Background: the links of a balanced lifting arm swing on fixed 30 mm pins between pairs of steel cheeks. This part forms the bearing housing at a link's end.

Requirements, measured from the middle of the link along the pin:
- It passes crosswise through a steel tube 100 wide and 80 high, with corner radii up to 12, and becomes one with it.
- The cheeks' inner faces are at +-60. Total side play 1 mm at most.
- It holds two needle bearings, 30 x 37 x 38, each with a sealing ring 37 across and 4 wide on its outer side.
- A bronze thrust washer, 48 across and 2 thick, is bonded to each end.
- Force across the pin up to 24 kN. Alternatively a couple of 1.9 kN m tilts the housing on the pin.
- Slow swinging through 77 degrees, greased for life, metal dust outside.
- 240 a year.

The housing has to be welded into a tube and still hold two bearings in line. I turn it from S355 hollow bar and bore the seats to size after welding, because the weld pulls them out of round.

The outside is 56 mm, which just fits the flat of the tube between its 12 mm corners. That leaves 9.5 mm of wall round the bearings.

Each seat is 42 deep, for bearing and seal together. The bore narrows to 32 in the middle: this gives the bearings a shoulder and clears the pin by 1 mm. Pushed outward like this, the bearing centres are 69 mm apart, and the 1.9 kN m couple loads each with 27 kN.

The length is 117.2. The washers sit in recesses 1 mm deep, which centre them, and stand 1 mm proud. Together that makes 119.2 between cheeks 120 apart, a total play of 0.8.

The model, in CadQuery:

```python
"""Pivot boss."""

import cadquery as cq

LEAD_IN = 0.5
TIGHT = 0.03
BOSS_D, BOSS_L, NEEDLE_D, NEEDLE_W, NEEDLE_SEAL_W = 56, 117.2, 37, 38, 4
THRUST_D = 48
THRUST_SEAT = 1
THRUST_Z = BOSS_L / 2 - THRUST_SEAT
NEEDLE_Z = THRUST_Z - NEEDLE_SEAL_W - NEEDLE_W

half, d, seat, recess = BOSS_L / 2, BOSS_D - 0.04, NEEDLE_D - TIGHT, THRUST_D + 0.3
bore = [
    (recess / 2, half),
    (recess / 2, THRUST_Z),
    (seat / 2 + LEAD_IN, THRUST_Z),
    (seat / 2, THRUST_Z - LEAD_IN),
    (seat / 2, NEEDLE_Z),
    (32 / 2, NEEDLE_Z),
]
upper = [(d / 2, half - 1), (d / 2 - 1, half), *bore]

result = (
    cq.Workplane("XZ")
    .polyline(upper + [(r, -z) for r, z in reversed(upper)])
    .close()
    .revolve(360, (0, 0, 0), (0, 1, 0))
)
```
